A ball screw is held in bearings at its rear end only, and its free tip runs inside the hollow rod that it drives. This part keeps that tip centred.

From the screw's front shoulder, which is 25 across, a plain tip of 14.96 runs forward; a circlip groove begins 10 ahead of the shoulder. Around it is the rod's honed steel bore of 40. The screw turns at up to 600 rpm while the rod slides past at 100 mm/s without turning. There is no thrust on the part, only the weight and wobble of the tip.

The rod's movement changes the space ahead of the part by 126 cm³ a stroke, and that air has to get past. Some grease from the nut will reach it. Quantity: 450 a year.

It rubs on steel both inside and outside, with little load and little grease, so I make it of acetal, turned from rod.

The bore is 15 on a 14.96 tip, free to turn. At 600 rpm that bore slides at 0.47 m/s, whereas the outside would see 1.25 m/s if the part turned with the screw. The outside is 39.7, which leaves 0.3 in the rod's bore, and has 1 mm chamfers so that the rod slips over it at assembly. It is 10 long and fills the tip between shoulder and circlip.

Three 3 mm holes on a 31 circle let the air through. At 100 mm/s the rod moves 126 cm³ a second; even if it all went through these 21 mm², it would flow at only 6 m/s.

The model, in OpenSCAD:

```openscad
// Tip guide.

$fn = 96;

EDGE_BREAK = 0.3;
TIP_D = 15;
TIP_GUIDE_D = 39.7;
TIP_GUIDE_LENGTH = 10;
TIP_GUIDE_CHAMFER = 1;
VENT_D = 3;
VENT_CIRCLE = 31;

eps = 0.01;

// What lies between the two turned contours, ready to revolve about z.
module half_section() {
    outside = TIP_GUIDE_D / 2;
    inside = TIP_D / 2;
    polygon([
        [outside - TIP_GUIDE_CHAMFER, 0],
        [outside, TIP_GUIDE_CHAMFER],
        [outside, TIP_GUIDE_LENGTH - TIP_GUIDE_CHAMFER],
        [outside - TIP_GUIDE_CHAMFER, TIP_GUIDE_LENGTH],
        [inside + EDGE_BREAK, TIP_GUIDE_LENGTH],
        [inside, TIP_GUIDE_LENGTH - EDGE_BREAK],
        [inside, EDGE_BREAK],
        [inside + EDGE_BREAK, 0]
    ]);
}

module vent_holes() {
    for (angle = [90, 210, 330])
        rotate([0, 0, angle])
            translate([VENT_CIRCLE / 2, 0, -eps])
                cylinder(d = VENT_D, h = TIP_GUIDE_LENGTH + 2 * eps);
}

difference() {
    rotate_extrude() half_section();
    vent_holes();
}
```
